A drum in a pool robot's jaw carries three steel blades that sweep M4 to M8 nuts and washers off the floor into a bucket. Each blade needs a soft edge that yields over a flat washer but pushes firmly at a nut. The blade is 54 mm long, stands out from 24 to 33 mm from the drum's axis, and its front face runs 1.25 mm ahead of that axis. Two M2.5 threads lie 28 mm out, 13 mm to either side of the middle; button heads there are 4.75 mm wide and 1.4 mm high.

Floor and bucket edge pass 35.9 mm from the axis and must not be rubbed. The drum pushes with 17 N at the blade's tip. Borated water and radiation reach the part; 60 a year.

Soft one way and firm the other: a hooked section does that. A strip 1.5 mm thick lies on the blade's front face and is held only at its root, by the two screws and rubber cement. At its outer end a hook, 3 mm wide, stands 5 mm off the blade. Over a washer the free end bends away; against a nut it is pressed back onto the steel and pushes.

The hook begins 31.9 mm out, clear of the screw heads, which end at 30.4 mm, and stands higher than they do, so debris meets rubber first. Its farthest corner runs at √(34.9² + 6.25²) = 35.5 mm from the axis, which leaves 0.4 mm to floor and bucket edge. The smallest debris sets this reach: an M4 washer is only 0.8 mm thick, and the hook catches it by 0.4 mm. A hook that reached only 34.5 mm out would run at √(34.5² + 6.25²) = 35.1 mm, 0.8 mm off the floor, and pass over that washer without a touch.

The section is the same along all 54 mm, so the lip is cut from extruded EPDM angle and drilled, with no mould to pay for. No stock angle has a hook that widens outward, so the extruder needs a die for this section, which costs less than a mould. EPDM stands up to the borated water.

CAD program (FreeCAD, mm):

```python
"""Blade lip. It is fast at its root only: the hook gives way over a washer, and leans on the steel when it pushes or grips."""

import FreeCAD as App
import Part
from FreeCAD import Vector

DRUM_D = 48
DRUM_L = 54
BLADE_R = 34.9  # the hook's corner clears the floor by 0.4 mm, and catches an M4 washer
BLADE_TIP = 33
BLADE_SCREW_R = 28
BLADE_SCREW_Y = 13
LIP_T = 1.5
HOOK_W, HOOK_T, LIP_HOLE = 3, 5, 2.7  # the rubber's hooked tip stands over the screws' heads


def lip_section():
    """Corners along and off the blade."""
    root, hook = DRUM_D / 2 + 0.2, BLADE_R - HOOK_W
    return [(root, 0), (BLADE_TIP, 0), (BLADE_R, HOOK_T), (hook, HOOK_T), (hook, LIP_T), (root, LIP_T)]


points = [Vector(x, -DRUM_L / 2, z) for x, z in lip_section()]
lip = Part.Face(Part.makePolygon(points + points[:1])).extrude(Vector(0, DRUM_L, 0))
for side in (-1, 1):
    lip = lip.cut(Part.makeCylinder(LIP_HOLE / 2, LIP_T, Vector(BLADE_SCREW_R, side * BLADE_SCREW_Y, 0)))

result = lip
Part.show(result)
```
